A spring cylinder holds up a robot's lower arm; this is its shell. It rocks on two trunnions, whose axis is z = 0, x. Inside, a Ø198 piston and a Ø197 coil spring slide along z without touching the wall.

The rear cap, whose rim is flush with the shell's outside, closes it at z −280. The front flange is welded round it from z 380, and the shell must end at z 396. Both are made to suit your diameters. Two round trunnion bosses of Ø71.9 are welded in at ±x, and a Ø63.9 lifting pad at +y, all centred on z = 0. The turret's cheeks stand 260 apart, across x.

The springs push the front end away from the trunnions with up to 26 kN, thousands of times a week. While the cylinder is unpinned from the arm, they press the piston on the rear cap with 13 kN. The cylinder works indoors. 200 a year.

The inside has to clear a 198 mm piston and the outside has to pass between cheeks 260 apart. Stock tube of 219 × 8 mm in S355 does both: its 203 mm bore leaves 2.5 mm round the piston, and there are 20 mm to each cheek. S355 also welds well, which matters with five pieces joined to it.

The tube is sawn 676 mm long. Its rear end is turned to a bevel of 4 mm at 45° for the cap's weld: the flush rim leaves no corner for a fillet, and this weld alone holds back the 13 kN when the cylinder is unpinned. A chamfer of 0.8 mm would make room for a weld only a tenth as deep as the wall. The bevel makes room for half the wall, and the weld then bears 13,000 / (π × 215 × 4) = 4.8 MPa.

Three ports are milled through the wall, two of Ø72 and one of Ø64, so that bosses and pad drop in with 0.1 mm to spare and are centred for welding. Nothing stops them from going in too deep, so a jig must hold them clear of the piston, and the two bosses in line. The ports leave about 450 mm of the circumference. There the pull gives 26,000 / (450 × 8) = 7 MPa, so the wall has ample strength at its weakest section, and the welds decide the fatigue life.

CAD program (CadQuery, mm):

```python
"""Balancer tube."""

import cadquery as cq

WELD_BEVEL = 4  # at 45 degrees on the rear end, for the cap's weld
SHELL_D, SHELL_BORE, SHELL_REAR, SHELL_FRONT = 219, 203, -280, 380
CAP_PLATE = 25
CAP_SPIGOT = 3
CAP_AT = SHELL_FRONT + CAP_PLATE - CAP_SPIGOT
BOSS_D = 72
LIFTING_PAD_D = 64

SHELL_END = CAP_AT - 6

tube = (
    cq.Workplane("XZ")
    .polyline([
        (SHELL_D / 2 - WELD_BEVEL, SHELL_REAR),
        (SHELL_D / 2, SHELL_REAR + WELD_BEVEL),
        (SHELL_D / 2, SHELL_END),
        (SHELL_BORE / 2, SHELL_END),
        (SHELL_BORE / 2, SHELL_REAR),
    ])
    .close()
    .revolve(360, (0, 0), (0, 1))
)

boss_ports = cq.Workplane("YZ").circle(BOSS_D / 2).extrude(120, both=True)
lifting_pad_port = cq.Workplane("XZ", origin=(0, 80, 0)).circle(LIFTING_PAD_D / 2).extrude(-40)

result = tube.cut(boss_ports).cut(lifting_pad_port)
```
